Two cabinet doors meet in the middle. The left one is held shut by two shoot bolts of its own, at top and bottom. A quarter-turn lock in the right door must hold that door shut by reaching behind the left door's frame.

All distances run from the lock's axis toward the left door:
- The lock's barrel ends in an 8 mm square, 5.8 mm long, with an M4 thread in its end for a screw and a 12 mm washer. The square starts 0.5 mm behind the rear faces of both door frames.
- The right door's own upright lies at 19 to 39 mm, the left door's at 49 to 69 mm. Their rear faces are level.
- Turned by 90 degrees, the piece must release the left upright.
- Somebody may pull the locked door with 200 N.
- Indoor cabinet, opened for service. 60 pieces a year.

The piece is a flat lever on a square, so it is laser-cut from 6 mm S235 and zinc-plated against rust.

It reaches 64 mm from the lock's axis, which puts 15 mm of it behind the left upright. It is 22 mm wide, so when turned upright it extends only 11 mm from the axis and frees the door. The 8.2 mm square hole slips onto the barrel, and the 6 mm thickness stands 0.2 mm past the square, so the end screw clamps the tongue through its washer, which spans the hole.

With 200 N at the tip, the moment at the hole is 12.8 N m. The remaining section is 13.8 x 6 mm, which gives 155 MPa. At 4 mm thick it would be about 350 MPa, past yield. Corners are rounded to 5 mm.

The part in CadQuery (millimetres):

```python
"""Lock tongue."""

import cadquery as cq

DOWN = cq.Vector(0, 0, -1)


class Space:
    """The box that a piece fills in the machine, as three spans. The piece's own origin is its middle."""

    def __init__(self, xs, ys, zs):
        self.xs, self.ys, self.zs = sorted(xs), sorted(ys), sorted(zs)
        (self.left, self.right), (self.front, self.back), (self.bottom, self.top) = spans = self.xs, self.ys, self.zs
        self.x, self.y, self.z = ((a + b) / 2 for a, b in spans)
        self.size = tuple(b - a for a, b in spans)
        self.at = cq.Vector(self.x, self.y, self.z)


def span(width, middle=0):
    return middle - width / 2, middle + width / 2


def run(start, length):
    return start, start + length


WIDTH, BASE_Z, DECK_Z = 830, 80, 1120
DEPTH = 700
TUBE = 40
SILL_H = 80
DECK = Space(span(WIDTH), (0, DEPTH), run(DECK_Z, -10))
INNER_XS = span(WIDTH - 2 * TUBE)
LEFT_POST = Space(run(DECK.left, TUBE), (0, TUBE), (BASE_Z, DECK.bottom))
LINTEL = Space(INNER_XS, LEFT_POST.ys, run(DECK.bottom, -TUBE))
SILL = Space(INNER_XS, LEFT_POST.ys, run(BASE_Z, SILL_H))
DOOR, DOOR_T, DOOR_CORNER = Space(run(2, 370), (0, 18), (SILL.top + 1.6, LINTEL.bottom - 1.9)), 1.2, 3
DOOR_TUBE = 20
DOOR_RAIL = Space(run(DOOR.left + DOOR_CORNER, 340), run(DOOR_T, DOOR_TUBE), run(DOOR.bottom + DOOR_T, DOOR_TUBE))
STILE = Space(run(-DOOR_RAIL.left, -DOOR_TUBE), DOOR_RAIL.ys, (DOOR_RAIL.top, 2 * DOOR.z - DOOR_RAIL.top))  # the left door's
LOCK_AT = cq.Vector(44, 0, 615)
LOCK_KEY_DROP = 17
LOCK_KEY_AT = LOCK_AT + DOWN * LOCK_KEY_DROP
TONGUE = Space((STILE.x - 5, LOCK_AT.x + 11), run(STILE.back + 0.5, 6), span(22, LOCK_KEY_AT.z))


def boss(piece, space):
    """A block given in the machine's frame, in the frame of the piece being built."""
    return cq.Workplane("XY").box(*space.size).translate(space.at - piece.at)


tongue = (
    cq.Workplane("XY")
    .box(*TONGUE.size)
    .edges("|Y")
    .fillet(5)
    .cut(boss(TONGUE, Space(span(8.2, LOCK_AT.x), TONGUE.ys, span(8.2, TONGUE.z))))  # on the barrel's 8 mm square
)

result = tongue
```
